Spray must not pass between a drone's deck and the plastic cover over it. The deck's flat top is the datum, with distances taken from its centre: its edge is an octagon, 183.5 mm out on four sides and 222.5 mm on the diagonals. The cover's skirt comes down round it with its inner face at 184.5 and 223.5 mm at deck level, leaning inward by 3° as it rises. On each diagonal a 58 mm wide ear of the deck passes out through a notch in the skirt, whose top is 1 mm above the deck. Screw heads on the deck reach 214 mm out along the diagonals. The cover is lifted off for service and put back; 300 sets a year.

The gap is a 1 mm slit all round, and at the ears it opens under the skirt's edge. A soft ring on the deck, pressed sideways by the skirt, closes both. I die-cut it in one piece from 5 mm closed-cell foam sheet, so there are no joints to leak and no open pores to soak, and glue it to the deck.

The ring is 6 mm wide. Its outside lies 186 mm out on the sides and 225 mm on the diagonals, about 1.5 mm beyond the skirt's inner face. Between the notches the leaning skirt squeezes it back as the cover goes down, so no screw has to pull the cover onto it. At 5 mm high it reaches well above the notches' tops. Its inner edge on the diagonals, at 219 mm, clears the screw heads by 5 mm. The outer corners are rounded by 12 mm.

Over the ears no leaning wall leads the ring in. There the notch's edge comes straight down on its outer 1.5 mm; with a square edge, 5 mm of foam would be pinned in a gap of 1 mm and hold the cover up. So the ring's upper outer edge has a bevel over each ear, 2 mm in, 4 mm down and 64 mm long, cut with a slanted blade after the die. The notch's edge meets the bevel about 1 mm below its top, slides down it and squeezes the ring back there too. The bevel ends level with the notch's top, so the 1 mm of foam left under the edge just fills the gap.

CAD program (build123d, mm):

```python
"""Canopy seal."""

import math
from build123d import *

SPLAY = 21
LEG_REACH = 598  # a leg's length; the deck's height above the ground drops out of this part
SLEEVE_D = 34
PLATE_T, DECK_GAP = 3, 52
DECK_Z = SLEEVE_D / 2 + LEG_REACH * math.cos(math.radians(SPLAY))
FLOOR_Z = DECK_Z + PLATE_T
AXIS_Z = FLOOR_Z + DECK_GAP / 2
ROOF_Z = FLOOR_Z + DECK_GAP + PLATE_T
CANOPY_WALL, CANOPY_ROUND, CANOPY_DRAFT = 2, 6, 3
CANOPY_FLAT, CANOPY_CORNER = 188, 227  # the skirt's outer face, 29 below the deck's top
SEAL_T, SEAL_W, SEAL_SQUEEZE = 5, 6, 1.5  # the skirt's draft squeezes the strip back onto the plate, whose edge comes within 1 of the skirt
BEVEL_IN, BEVEL_DOWN, BEVEL_L = 2, 4, 64  # over each ear, down to the height of the notch's top


def turned_by(point, angle):
    """A point of the plane, turned about the origin."""
    return tuple(Vector(*point).rotate(Axis.Z, angle))[:2]


def octagon(flat, corner, mode=Mode.ADD):
    x = corner * math.sqrt(2) - flat
    Polygon(*[turned_by(p, 90 * k) for k in range(4) for p in ((-x, -flat), (x, -flat))], align=None, mode=mode)


inward = CANOPY_WALL + (ROOF_Z - AXIS_Z) * math.tan(math.radians(CANOPY_DRAFT)) - SEAL_SQUEEZE
with BuildPart() as seal:
    with BuildSketch() as plan:
        octagon(CANOPY_FLAT - inward, CANOPY_CORNER - inward)
        octagon(CANOPY_FLAT - inward - SEAL_W, CANOPY_CORNER - inward - SEAL_W, mode=Mode.SUBTRACT)
        fillet(plan.vertices(), 2 * CANOPY_ROUND)
    extrude(amount=SEAL_T)
    edge = CANOPY_CORNER - inward
    for way in (45, 135, 225, 315):  # the notches' edges slide down these bevels
        x, y = turned_by((1, 0), way)
        with BuildSketch(Plane((0, 0, 0), x_dir=(x, y, 0), z_dir=(y, -x, 0))):  # the cut runs on past the foam, above and outside
            Polygon((edge - 2 * BEVEL_IN, SEAL_T + BEVEL_DOWN), (edge + BEVEL_IN, SEAL_T - 2 * BEVEL_DOWN), (edge + BEVEL_IN, SEAL_T + BEVEL_DOWN), align=None)
        extrude(amount=BEVEL_L / 2, both=True, mode=Mode.SUBTRACT)

result = seal.part
```
